The drives and switchgear of a small robot stand on one carrier in its cabinet. The switchgear is lowered in with it; the drives are screwed on afterwards, from above. Positions are from the middle of four posts, x right and y back, in mm.

- Posts: M4, at (±143, ±137), 8.5 mm above the cabinet's floor.
- Units held by two M4 screws each, at y 50 ± 82 for x −114, −64, −14 and 46; 50 ± 55 for x 96; 50 ± 62 for x 126. Their tabs are 2 mm thick, the screws 6 mm long.
- A 300 mm mounting rail: M4 at (±144, −94). Devices on it are up to 90 mm deep.
- An M4 earth point at (−143, 10).
- Load: 5.7 kg.
- Room: x ±155, y −144 to 158.
- Good electrical contact between units and earth. 200 a year.

What is wanted is a stiff flat plate that conducts and takes threads. Aluminium sheet of 4 mm does all three: M4 gets more than five turns in it, so no nuts are needed underneath, where no hand reaches. It is laser-cut and then tapped.

The panel measures 300 x 288 mm. The rail sets the width, and the longest units with the rail's devices set the depth. It weighs 0.93 kg.

With 65 N in all, spread between posts 286 mm apart, it sags 5WL³/384EI = 0.2 mm across, and about as much again from front to back. That is nothing against the 8.5 mm below it.

A unit's 6 mm screw passes its 2 mm tab and ends flush with the underside. The surface stays bare, so the units' cases earth through it.

CAD program (FreeCAD, mm):

```python
"""Chassis. The middle of the four posts is at x 0, y 140 here, and their tops are at z 585."""

import FreeCAD as App
import Part
from FreeCAD import Vector

DOWN = Vector(0, 0, -1)
SIDES = (-1, 1)
CLEARANCE = {2: 2.4, 3: 3.4, 4: 4.5, 5: 5.5, 6: 6.6}  # ISO 273 medium


def drilled(spots, along, d, depth):
    return [Part.makeCylinder(d / 2, depth, at, along) for at in spots]


def cleared(spots, along, size, depth):
    return drilled(spots, along, CLEARANCE[size], depth)


def tapped(spots, along, size, depth):
    return drilled(spots, along, size, depth)


def level(spots, z):
    """Points (x, y) at the height z."""
    return [Vector(x, y, z) for x, y in spots]


PLATE_Z, PLATE_T = 530, 10
BEAM_Z, BEAM = PLATE_Z + PLATE_T, 35
FLOOR_Z = BEAM_Z + BEAM
CHASSIS_EARTH_AT = (-143, 150)
STANDOFF_H = 10
CHASSIS_HALF, CHASSIS_Y, CHASSIS_T = 150, (-4, 284), 4
CHASSIS_Z = FLOOR_Z + STANDOFF_H + CHASSIS_T
CHASSIS_SPOTS = [(s * (CHASSIS_HALF - 7), y) for s in SIDES for y in (CHASSIS_Y[0] + 7, CHASSIS_Y[1] - 7)]
TAB = 7  # from a unit's end to its screw
# Units: w, d, h
SERVO_DRIVE, CONTROLLER, STEP_DRIVER, AMPLIFIER = (40, 150, 130), (60, 150, 120), (24, 96, 60), (28, 110, 80)
UNIT_Y, SERVO_DRIVE_X, CONTROLLER_X, STEP_DRIVER_X, AMPLIFIER_X = 190, (-114, -64, -14), 46, 96, 126
UNITS = [(x, SERVO_DRIVE) for x in SERVO_DRIVE_X] + [(CONTROLLER_X, CONTROLLER), (STEP_DRIVER_X, STEP_DRIVER), (AMPLIFIER_X, AMPLIFIER)]
UNIT_SPOTS = [(x, UNIT_Y + s * (d / 2 + TAB)) for x, (w, d, h) in UNITS for s in SIDES]
RAIL_Y = 46
RAIL_L = 300
RAIL_SPOTS = [(s * (RAIL_L / 2 - 6), RAIL_Y) for s in SIDES]
CHASSIS_HOLES = cleared(level(CHASSIS_SPOTS, CHASSIS_Z), DOWN, 4, CHASSIS_T)
CHASSIS_TAPS = tapped(level(UNIT_SPOTS + RAIL_SPOTS + [CHASSIS_EARTH_AT], CHASSIS_Z), DOWN, 4, CHASSIS_T)

part = Part.makeBox(2 * CHASSIS_HALF, CHASSIS_Y[1] - CHASSIS_Y[0], CHASSIS_T, Vector(-CHASSIS_HALF, CHASSIS_Y[0], CHASSIS_Z - CHASSIS_T))
corners = [e for e in part.Edges if abs(e.BoundBox.ZLength - CHASSIS_T) < 0.01]
part = part.makeFillet(4, corners)
part = part.cut(CHASSIS_HOLES + CHASSIS_TAPS)

result = part
Part.show(result)
```
